The rod links a crank at a robot's shoulder to a lever on its forearm, 300 robots a year. Its two pivots are 1,120 mm apart. Put zero at the crank pivot, on the rod's middle plane.

Each pivot has two taper roller bearings 30210 (90 mm outside), whose outer rings are backed 4 mm each side of the middle plane, and outside them two seals 70 × 90 × 10. Fixed neighbours stand 40 mm each side of that plane. The bearings need fresh grease in service.

The drive's peak gives 100 kN of pull or 70 kN of push. At full stretch a hub passes beside the rod about 705 mm from the crank pivot, and nothing there may reach more than 41 mm from the line between the pivots. The rod works in dusty, splashed halls and is painted with the arm.

The rod carries plain pull and push, so I want an I section with eyes in one piece. Ductile iron, sand cast flat with its parting on the middle plane, gives that without cores along the shank.

The shank is 76 mm wide, 38 each side against the 41 allowed, and 56 mm thick. Pockets from both faces leave a 16 mm web. Near each end two 9 mm fixture holes cut the section to about 1,850 mm²: 54 MPa at 100 kN. Buckling across the thin way starts near π² × 165,000 × 340,000 / 1,120² = 440 kN, six times the push. Cross ribs divide the pockets.

The eyes are 124 mm across, which leaves about 16 mm round the bearing seats. Faced to 74 mm, they clear each neighbour by 3 mm. The seats are bored from each side to a shoulder 8 mm wide that backs both outer rings. A 5 mm way through that shoulder brings grease between the bearings.

CAD program (CadQuery, mm):

```python
"""Link rod."""

import cadquery as cq

ARM_L = 1120
DRAFT, STOCK, LEAD_IN = 1.2, 3, 0.8
NIPPLE_THREAD = 7


def pad(half_w, low, high, r, start, end, edge, draft=DRAFT):
    """A rounded rectangle drawn down Y from start to end, with draft, and a radius round the end."""
    profile = cq.Sketch().rect(2 * half_w, high - low).vertices().fillet(r)
    return (
        cq.Workplane("XZ", origin=(0, start, (low + high) / 2))
        .placeSketch(profile)
        .extrude(start - end, taper=draft)
        .faces("<Y")
        .edges()
        .fillet(edge)
    )


ABOVE = 8  # a feature clears this much over its plane

ROD_EYE_R, ROD_EYE_HALF, ROD_HALF_W, ROD_HALF_T, ROD_SHOULDER = 62, 37, 38, 28, 4
ROD_BEARING = (50, 90, 21.75, 20, 17)  # 30210: bore, outside, width, inner ring, outer ring
ROD_EYES = [0, ARM_L]
ROD_BAYS = [(85, 135), (150, 553), (567, 970), (985, 1035)]


def rod_casting():
    half = pad(ROD_HALF_W, 44, ARM_L - 44, 6, 0, -ROD_HALF_T, 4)
    rod = half.union(half.mirror("XZ"))

    for low, high in ROD_BAYS:
        bay = pad(27, low, high, 12, ROD_HALF_T + 1, 8, 5, 5)
        rod = rod.cut(bay).cut(bay.mirror("XZ"))

    side = ROD_EYE_HALF + STOCK
    eye = (
        cq.Workplane("XY")
        .polyline([(40, 0), (41, -side), (ROD_EYE_R - 1, -side), (ROD_EYE_R, 0), (ROD_EYE_R - 1, side), (41, side)])
        .close()
        .revolve(360, (0, 0, 0), (0, 1, 0))
    )
    for z in ROD_EYES:
        rod = rod.union(eye.translate((0, 0, z)))
    return rod


# fixture holes, through the web
fixture_holes = (
    cq.Workplane("XZ")
    .pushPoints([(x, -z if z < 0 else z) for x in (-12, 12) for z in (110, ARM_L - 110)])
    .circle(9 / 2)
    .extrude(12, both=True)
)

# A thread for a nipple in its recess, and the hole from there to its bearing
sink = 3
recess = ROD_EYE_R - sink
thread_end = ROD_EYE_R - 2 * sink - NIPPLE_THREAD
hole_end = ROD_EYE_R - 24
grease_way = (
    cq.Workplane("XY")
    .polyline(
        [
            (hole_end - 0.3 * 5, 0),
            (hole_end, 2.5),
            (thread_end, 2.5),
            (thread_end, 3),
            (recess - 0.6 * (8 - 3), 3),
            (recess, 8),
            (ROD_EYE_R + ABOVE, 8),
            (ROD_EYE_R + ABOVE, 0),
        ]
    )
    .close()
    .revolve(360, (0, 0, 0), (1, 0, 0))
)

# eye face and bearing seat
seat_r = ROD_BEARING[1] / 2
bearing_seat = (
    cq.Workplane("XY")
    .polyline(
        [
            (0, ROD_SHOULDER),
            (seat_r, ROD_SHOULDER),
            (seat_r, ROD_EYE_HALF - LEAD_IN),
            (seat_r + LEAD_IN, ROD_EYE_HALF),
            (130 / 2, ROD_EYE_HALF),
            (130 / 2, ROD_EYE_HALF + ABOVE),
            (0, ROD_EYE_HALF + ABOVE),
        ]
    )
    .close()
    .revolve(360, (0, 0, 0), (0, 1, 0))
)

part = rod_casting().cut(fixture_holes)
for z in ROD_EYES:
    for tool in (grease_way, bearing_seat, bearing_seat.mirror("XZ")):
        part = part.cut(tool.translate((0, 0, z)))

result = part
```
